The right track's drive shaft leaves a sealed robot hull here, and this part carries its bearings. Sizes in mm from the axle and the hull's outer face.

- Hull: bore 43.1, 21 deep, sealed by a 40.5 x 1.5 O-ring. M2.5 threads (back, up): (-3, 39.5), (32, 39.5), (60, 39.5), (-22, 21), (-22, -14), (-20, -24.5), (20, -24.5), (60, -24.5).
- Two 6804 bearings (20 x 32 x 7) with a 15 spacer between them, the first starting 4 inside the face; DIN 472 circlip behind it.
- Shaft seal 22 x 30 x 4, ending 30 outside the face.
- The sprocket turns around the part with a 40.5 bore. Its rim starts 5 outside the face, and its belt 4.
- Face free from 27 ahead to 67 behind, 29 below to 44 above.
- Load: 160 N across the shaft, 61 outside the face.
- Mud and water, IP65; 150 a year.

Both bearings should sit in one bore, cut in one setting, so plate, spigot and hub are a single piece of 6061, milled and bored.

The bearings' centres are 22 mm apart, and the load acts 61.5 mm outside the inner one. The outer bearing therefore carries 160 x 61.5 / 22 = 447 N, which is light for a 6804. The hub is 38 mm wide, leaving 3 mm of wall round the bearings and 1.25 mm to the turning sprocket.

The 32 mm bore is loaded from its hull end, before the part goes into the hull. It ends in a lip that narrows to 30 mm; the outer ring stops on this lip, and the shaft seal presses into it from outside. The circlip shuts the stack in.

A 43 mm spigot, 7 mm long, centres the part and carries the O-ring's groove. The plate is only 2.5 mm thick, but 91.5 x 72.5 mm wide, so eight screws spread the tilting load over the hull.

CAD program (CadQuery, mm):

```python
"""Right carrier. z = 0 is the hull's outer face, on the axle; x points back, y up and z outward.

HULL_X and BEARING_X count from the robot's middle, and the constants' heights from the ground, AXLE_Z below the axle.
"""

import cadquery as cq

AXLE_Z = 61
HULL_X = 89
HULL_FRONT = -27
HULL_BOTTOM = 32
RING_GROOVE = 2
RING_DEEP = 1.15
COVER_CLEAR = 2.9
LEAD_IN = 0.4
B6804 = (20, 32, 7)
BEARING_X = 85
SPACER_L = 15
CLIP_GROOVE_D = 33.7
CLIP_GROOVE_W = 1.3
SLEEVE_X = BEARING_X + 2 * B6804[2] + SPACER_L
SPIGOT_D = 43
SPIGOT_L = 7
CARRIER_HUB_D = 38
CARRIER_L = 30
SHAFT_SEAL = (22, 30, 4)
SPIGOT_BORE = SPIGOT_D + 0.1
SIDE_PLATE_T, SIDE_PLATE_END, SIDE_PLATE_TOP, SIDE_PLATE_R = 2.5, 64.5, 104.5, 4
SIDE_PLATE_SCREWS = [(-3, 100.5), (32, 100.5), (60, 100.5), (-22, 82), (-22, 47), (-20, 36.5), (20, 36.5), (60, 36.5)]


def turn(steps):
    """A piece turned about the axle, from its steps (diameter, z)."""
    return cq.Workplane("XZ").polyline([(d / 2, z) for d, z in steps]).close().revolve(360, (0, 0), (0, 1))


CARRIER_SEAT = BEARING_X - HULL_X
CARRIER_LIP = SLEEVE_X - HULL_X
SPIGOT_GROOVE = -4.5


def make_right_carrier():
    plate = (
        cq.Workplane("XY")
        .moveTo((HULL_FRONT + SIDE_PLATE_END) / 2, (HULL_BOTTOM + SIDE_PLATE_TOP) / 2 - AXLE_Z)
        .rect(SIDE_PLATE_END - HULL_FRONT, SIDE_PLATE_TOP - HULL_BOTTOM)
        .extrude(SIDE_PLATE_T)
        .edges("|Z")
        .fillet(SIDE_PLATE_R)
        .pushPoints([(y, z - AXLE_Z) for y, z in SIDE_PLATE_SCREWS])
        .circle(COVER_CLEAR / 2)
        .cutBlind(SIDE_PLATE_T)
    )
    groove = SPIGOT_BORE - 2 * RING_DEEP
    hub = turn([
        (0, -SPIGOT_L),
        (SPIGOT_D - 2 * LEAD_IN, -SPIGOT_L),
        (SPIGOT_D, LEAD_IN - SPIGOT_L),
        (SPIGOT_D, SPIGOT_GROOVE),
        (groove, SPIGOT_GROOVE),
        (groove, SPIGOT_GROOVE + RING_GROOVE),
        (SPIGOT_D, SPIGOT_GROOVE + RING_GROOVE),
        (SPIGOT_D, 0),
        (CARRIER_HUB_D, 0),
        (CARRIER_HUB_D, CARRIER_L),
        (0, CARRIER_L),
    ])
    bore = turn([
        (0, -SPIGOT_L),
        (B6804[1] + 2 * LEAD_IN, -SPIGOT_L),
        (B6804[1], LEAD_IN - SPIGOT_L),
        (B6804[1], CARRIER_SEAT - CLIP_GROOVE_W),
        (CLIP_GROOVE_D, CARRIER_SEAT - CLIP_GROOVE_W),
        (CLIP_GROOVE_D, CARRIER_SEAT),
        (B6804[1], CARRIER_SEAT),
        (B6804[1], CARRIER_LIP),
        (SHAFT_SEAL[1], CARRIER_LIP),
        (SHAFT_SEAL[1], CARRIER_L - LEAD_IN),
        (SHAFT_SEAL[1] + 2 * LEAD_IN, CARRIER_L),
        (0, CARRIER_L),
    ])
    return plate.union(hub).cut(bore)


result = make_right_carrier()
```
